The back of a delivery robot's cabinet needs a cover that a technician takes off for service, 2,000 a year. Seen from above, the body is 420 × 450 mm with 70 mm corners, and the cover closes its rear face and both rear corners as far forward as posts that end 154 mm behind the middle; it stands between a collar at 285 mm above the floor and a cap rim at 952.5 mm. An aluminium frame offers M4 threads at x ±100, at heights of 308 and 923 mm, on a plane 204 mm behind the middle, which is 21 mm inside the outer face. It is wiped with disinfectant, and rides in vans at up to 50 °C.

One moulding that wraps both corners leaves no joint on the back. ABS, 3 mm thick, is stiff enough with 6 mm lips at top and bottom and four ribs across. All of it draws straight to the rear, with 0.6 degrees of draft on the top and bottom edges.

The threads lie 21 mm inside the skin, so four wells reach in to them. Each well ends in a 2.5 mm floor under the screw's head.

Heat decides the fixing. Between the screws, over 615 mm and 35 K, ABS outgrows aluminium by about 615 × 67e-6 × 35 = 1.4 mm. The lower screws sit in round 5 mm holes and place the shell. The upper ones sit in upright slots 9.5 mm long, which let an M4 screw move 2.7 mm either way. The shell is 664 mm high and leaves 3 mm under the cap's rim. It needs 2.8 mm: over the 642 mm from the lower screws to the top edge, heat takes 1.5 mm and a moulding scatter of 0.2% another 1.3 mm. A shell of 665 mm would leave 2 mm, which is 0.8 mm too little.

A shallow groove runs up the back beside each corner.

CAD program (CadQuery, mm):

```python
"""Rear shell, drawn as if for the robot's front and turned half round when fitted: its outer face looks to -y, called FRONT here.

z = 0 is the shell's foot, 285.5 mm above the floor.
"""

import cadquery as cq

WIDTH, DEPTH, CORNER = 420, 450, 70
END = DEPTH / 2
WALL, RIB, DRAFT, SEAM = 3, 1.6, 0.6, 0.5
FAR = 1200
SILL_Z = 285
SILL_W = 21
UPPER_EDGE = 156
LIP = 6
REAR_Z, REAR_H, REAR_SEAM_X = SILL_Z + SEAM, 664, 122  # this height leaves 3 mm under the cap, for heat and moulding scatter
ROOF_Z = 946
REAR_Y, REAR_SCREW_X, REAR_SCREW_IN = END - SILL_W, 100, 23


def pair(x, y):
    return [(x, y), (-x, y)]


def plan(inset, z0, z1):
    """The body's outline in plan, from z0 up to z1."""
    return (
        cq.Workplane("XY", origin=(0, 0, z0))
        .rect(WIDTH - 2 * inset, DEPTH - 2 * inset)
        .extrude(z1 - z0)
        .edges("|Z")
        .fillet(CORNER - inset)
    )


def ahead(depth, z=0):
    """A workplane facing the shell's outer face: x and y become x and z; depth runs to -y."""
    return cq.Workplane("XZ", origin=(0, -depth, z))


def taper(d0, d1, y0, y1, at):
    cone = cq.Solid.makeCone(d0 / 2, d1 / 2, y1 - y0)
    return ahead(y0).pushPoints(at).eachpoint(lambda loc: cone.moved(loc), True)


def wrap_room(height):
    """The inside of a panel that wraps two corners, between its lips and ribs."""
    bays = 2 * round(height / 200) - 1
    ribs = (
        cq.Workplane("ZX", origin=(0, WALL - END, height / 2))
        .rarray(height / bays, 1, bays - 1, 1)
        .rect(RIB, WIDTH)
        .extrude(LIP - 1, taper=1)
    )
    return (
        ahead(END - WALL - CORNER, height / 2)
        .rect(WIDTH, height - 2 * WALL)
        .extrude(CORNER, taper=DRAFT)
        .intersect(plan(WALL, 0, height))
        .cut(ribs)
        .union(plan(WALL + LIP, -100, height + 100))
    )


def wrap(edge, height):
    behind = cq.Workplane("XY", origin=(0, -edge, 0)).box(
        2 * FAR, FAR + edge, 2 * FAR, centered=(True, False, True)
    )
    return (
        ahead(edge - 10, height / 2)
        .rect(FAR, height)
        .extrude(CORNER + 20, taper=DRAFT)
        .intersect(plan(0, -FAR, FAR))
        .faces("<Z or >Z")
        .edges()
        .fillet(1.5)
        .cut(wrap_room(height))
        .cut(behind)
    )


REAR_WELLS = pair(REAR_SCREW_X, SILL_Z + REAR_SCREW_IN - REAR_Z) + pair(REAR_SCREW_X, ROOF_Z - REAR_SCREW_IN - REAR_Z)

shell = wrap(UPPER_EDGE, REAR_H)

# a seam beside each corner
seam = (
    cq.Workplane("XY")
    .polyline([(-1.6, -0.4), (1.6, -0.4), (0.5, 0.7), (-0.5, 0.7)])
    .close()
    .extrude(REAR_H)
)
for x, y in pair(REAR_SEAM_X, -END):
    shell = shell.cut(seam.translate((x, y, 0)))

# wells for the service screws
shell = shell.union(taper(17.4, 18.4, REAR_Y, END - 1, REAR_WELLS))
shell = shell.cut(ahead(REAR_Y).pushPoints(REAR_WELLS[:2]).circle(5 / 2).extrude(END - REAR_Y))
# the upper screws sit in slots, for shrinkage and heat
shell = shell.cut(ahead(REAR_Y).pushPoints(REAR_WELLS[2:]).slot2D(9.5, 5, 90).extrude(END - REAR_Y))
shell = shell.cut(taper(13, 14, REAR_Y + 2.5, END, REAR_WELLS))

result = shell
```
